- The left front wheel turns on this part, and the part swivels to steer.
- Datum: where the kingpin axis crosses the wheel axis; x outward, y rearward, z up.
- Kingpins: two shoulder screws with M5 threads 9 mm long. Their shoulders end at z = ±26; the carrier's ears start at ±26.1.
- The carrier's spine stands at y = -25, out to x = 8. Below z = -6 the carrier also stands at y = 25, out to x = 4, and below z = -13 out to x = 8. Steering turns the wheel's front 35° outward and 25° inward.
- Wheel bearings: 28 mm outside, 7 mm wide, at x = 11 to 18 and 26 to 33. The wheel's hub turns from x = 33.
- Inboard of x = 11 turns an axle head of 20 mm diameter.
- Tie rod: a ball 10 mm wide at (-11, 42, 23), with an M4 screw, pulling up to 90 N.
- Hard landing: 250 N upward at x = 42.
- Mud and water.
- 20 a year.

A landing puts 250 N at x = 42, outside both bearings. With bearing centres at 14.5 and 29.5 the outer one takes 250 × 27.5/15 = 460 N. I mill the knuckle from 7075, which keeps the walls thin.

The bearings sit in a 36 mm barrel with 4 mm walls. The seats are 27.98 mm for a press fit, and an 8 mm rib with a 24 mm bore keeps the outer rings apart. Inboard, a 29 mm bore clears the axle head.

Round the kingpins the body is only 16 mm thick and up to 38 mm wide. Its corners swing on a 21 mm radius and pass the carrier's spine. Each kingpin has 11.5 mm of metal for its 9 mm thread.

The steering arm is 7 mm thick, with its top at z = 18, right under the ball. The tie rod's 90 N stresses its root by less than 20 MPa.

CAD program (CadQuery, mm):

```python
"""Left knuckle."""

import cadquery as cq

KNUCKLE_HALF = 26
STEER_BALL = (-11, 42, 23)
HUB_BEARINGS = (11, 26)
HUB_SEAT = 27.98
BALL_W = 10


def outline(*corners):
    """A polygon of corners (u, v), or (u, v, radius) where it is rounded."""
    points = [corner[:2] for corner in corners]
    sketch = cq.Sketch().polygon(points + points[:1])
    for u, v, radius in (corner for corner in corners if len(corner) == 3):
        sketch = sketch.reset().vertices(cq.selectors.NearestToPointSelector((u, v, 0))).fillet(radius)
    return sketch.reset()


def hub_barrel(body):
    """The barrel for two 6902 wheel bearings, with a rib between their outer rings."""
    (inner, outer), seat = HUB_BEARINGS, HUB_SEAT / 2
    barrel = cq.Workplane("YZ", origin=(8, 0, 0)).circle(18).extrude(outer + 7 - 8)
    bore = (
        cq.Workplane("XY")
        .polyline([
            (-30, 0), (-30, 14.5), (inner, 14.5), (inner, seat), (inner + 7, seat), (inner + 7, 12),
            (outer, 12), (outer, seat), (outer + 6.7, seat), (outer + 7, seat + 0.3), (outer + 7, 0),
        ])
        .close()
        .revolve(360, (0, 0, 0), (1, 0, 0))
    )
    return body.union(barrel).cut(bore)


x, y, z = STEER_BALL
top = z - BALL_W / 2

side = outline((8, -KNUCKLE_HALF), (19, -9, 10), (19, top - 7, 4.5), (y + 6, top - 7), (y + 6, top), (14, top, 4.5), (8, KNUCKLE_HALF), (-8, KNUCKLE_HALF), (-19, 9, 10), (-19, -9, 10), (-8, -KNUCKLE_HALF))
plan = outline((8, -20), (8, 22, 6), (x + 5, y + 6, 4), (x - 6, y + 6, 5), (x - 6, y - 6, 5), (-8, 24, 7), (-8, -20))

part = (
    cq.Workplane("YZ", origin=(x - 6, 0, 0))
    .placeSketch(side)
    .extrude(8 - (x - 6))
    .intersect(cq.Workplane("XY").placeSketch(plan).extrude(2 * KNUCKLE_HALF, both=True))
)
part = hub_barrel(part)
part = part.cut(cq.Workplane("XY").circle(5 / 2).extrude(KNUCKLE_HALF, both=True))
part = part.cut(cq.Workplane("XY", origin=(x, y, 0)).circle(4 / 2).extrude(top))

result = part
```
